Two water tanks and a dust box stand side by side on the robot's deck, surrounded by electronics and wiring. Staff will spill water while lifting them in and out. Design the barrier that keeps it away.

Heights are above the floor, other positions from the robot's upright axis. The deck is at 156 mm and has its own drain holes. The top ring's lip, which leads spills inward, ends at 340.5 mm.

Each tank reaches from 52 to 183 mm out. It is 248 mm long as far as 147 mm out, then narrows to 124 mm. That is its size at 346 mm; its sides lean in by 1 degree toward the bottom, at 159 mm. The dust box between them reaches 69.3 mm ahead and 65.3 mm behind.

The fan housing is 98 mm wide, begins 67 mm behind the axis at the deck and leans back 1 degree. Wiring begins 133 mm ahead, but its grommets in the deck begin 126 mm ahead. A line laser hangs under the deck near each front corner; the nearer of its two screw heads, 5.7 mm across and 1.7 mm high, stands on the deck 136.5 mm out and 128 mm ahead. The backs of the side grips are 186.5 mm out, at heights from 195 to 236 mm.

Level sensors will be stuck to the outside and must sense water and a magnet through the wall. Cable clips are stuck on too.

Joints would be the first places to leak, so the barrier is a single moulded wall right round all three containers. ABS bonds well to the deck's sealant and to adhesive clips, and lets the capacitive sensors and the magnet work through it, as sheet metal would not.

The wall is 2.5 mm thick and leans 1 degree, like the tanks. This releases it from the mould and keeps an even gap of 2.3 mm to them from top to bottom. Between the tanks it steps in behind the dust box and passes 0.5 mm from the fan housing.

It ends at 340.2 mm, just under the ring's lip. At the bottom the wall turns inward to a foot about 4.5 mm wide and 2.5 mm high, which gives the sealant a proper seat. The floor is left open, since the deck already has the drains.

A plain foot would run 0.1 mm into the nearer screw head of each line laser. Its outer edge is therefore relieved at both places, to a radius of 3.5 mm about the screw and 2.5 mm high. This clears the head by 0.6 mm and still leaves a seat 3.8 mm wide.

The model, in CadQuery:

```python
"""Tank well. A wall round tanks and dust box, from the ring to the deck: it keeps water from the electrics, and the harness from the tanks."""

import math
import cadquery as cq

THIN = 2.5
PLATE = 3
DECK = 153
DECK_TOP = DECK + PLATE
TANK = [(52, -124, 12), (147, -124, 25), (183, -62, 60), (183, 62, 60), (147, 124, 25), (52, 124, 12)]  # 5 litres to the brim, 4.2 to the float valves
BOX_FRONT = -67
BOX_REAR = 63
WELL_TOP = 340.2
WELL_GAP = 2.2
WELL_WALL = THIN


def tan(degrees):
    return math.tan(math.radians(degrees))


def flipped(corners):
    return [(-c[0], *c[1:]) for c in corners]


def symmetric(half):
    """A whole outline from its right half."""
    return half + flipped(half)[::-1]


def outline(corners, z, grow=0):
    """The wire at height z of a counterclockwise outline given by (x, y, corner radius), moved outward by grow."""
    points = [cq.Vector(x, y) for x, y, _ in corners]
    turns = []
    for k, p in enumerate(points):
        a, b = (p - points[k - 1]).normalized(), (points[(k + 1) % len(points)] - p).normalized()
        angle = math.atan2(a.cross(b).z, a.dot(b))
        p = p + cq.Vector(a.y + b.y, -a.x - b.x) * (grow / (1 + a.dot(b)))
        r = max(corners[k][2] + grow * math.copysign(1, angle), 0.4)
        reach = r * math.tan(abs(angle) / 2)
        turns.append((p - a * reach, p + (b - a).normalized() * (r / math.cos(angle / 2) - r), p + b * reach))
    start = turns[0][0]
    wire = cq.Workplane("XY", origin=(0, 0, z)).moveTo(start.x, start.y)
    for (_, middle, end), following in zip(turns, turns[1:] + turns[:1]):
        wire = wire.threePointArc((middle.x, middle.y), (end.x, end.y)).lineTo(following[0].x, following[0].y)
    return wire.close().val()


def prism(corners, a, b, draft, grow=0):
    """An outline swept from height a to b, narrowing toward b by the draft."""
    sections = [outline(corners, a, grow), outline(corners, b, grow - abs(b - a) * tan(draft))]
    return cq.Workplane(obj=cq.Solid.makeLoft(sections, True))


WELL = symmetric([(TANK[0][0], BOX_FRONT - 3, 3), *TANK, (TANK[0][0], BOX_REAR + 2, 3)])  # opening for the tanks and dust box
WELL_FOOT = -3  # how far the inner edge of its foot stands off that outline
LASER_SCREWS, LASER_RELIEF = [(-136.5, -128), (136.5, -128)], 3.5  # the line lasers' nearer screws on the deck, and the radius of the foot's relief about them

foot = DECK_TOP + WELL_WALL

# room for the screws' heads
relief = (
    cq.Workplane("XY", origin=(0, 0, DECK_TOP))
    .pushPoints(LASER_SCREWS)
    .circle(LASER_RELIEF)
    .extrude(WELL_WALL, taper=1)
)

well = (
    prism(WELL, WELL_TOP, DECK_TOP, 1, WELL_GAP + WELL_WALL)
    .cut(prism(WELL, WELL_TOP, foot, 1, WELL_GAP))
    .cut(prism(WELL, foot, DECK_TOP, 1, WELL_FOOT))
    .cut(relief)
)

result = well
```
